A long, thin circuit board lies above two cells and could rattle on the second one. Provide a soft support between them.

Positions are in mm from that cell's plus end, along its crest. The cell is 18.4 in diameter, 18.6 at most. The surface above is smooth plastic film, 2.45 from the crest of a normal cell and 2.35 from the largest. Cloth tape over a sensor starts at 11.6, so the support has to stay between 0 and 11.6. Sensor leads pass 5 to the rear of the crest. It is fitted to the film before the board comes down on the cell, and must not push hard enough to lift the board while its joints are soldered.

It lives in 35 °C air and is warmed by the cell. A flame-retardant grade is wanted. We need 300,000 a year.

The gap changes with the cell's diameter, so I use soft flame-retardant foam and let it compress. At 3.5 mm free thickness it is squeezed by 1.05 mm, or 30%, on a normal cell, and by 1.15 mm, or 33%, on the largest. It therefore keeps contact on both.

The pad is only 7 x 5 mm, which keeps its push on the board small during soldering. It is still enough to lift a loose board: at about 5 kPa, typical of soft foam at this squeeze, 35 mm² pushes with 0.18 N, while the board and its parts weigh only some 6 g, or 0.06 N. The board must therefore be held down until its joints have set. Centred 7.1 mm from the plus end, it covers 3.6 to 10.6 mm and stays 1 mm clear of the cloth tape. Its 2.5 mm either side of the crest leaves the sensor leads free.

It is die-cut from adhesive sheet, with 0.5 mm corner radii, and stuck to the film. The cell side is left to press without adhesive, so the board can still settle as it is lowered.

The model, in OpenSCAD:

```openscad
// Short pad.

$fn = 96;

short_pad = [7, 5, 3.5];
cut_r = 0.5;  // corners of die-cut pieces

module die_cut(length, width, thickness) {
    linear_extrude(height = thickness)
        offset(r = cut_r)
            square([length - 2 * cut_r, width - 2 * cut_r], center = true);
}

die_cut(short_pad[0], short_pad[1], short_pad[2]);
```
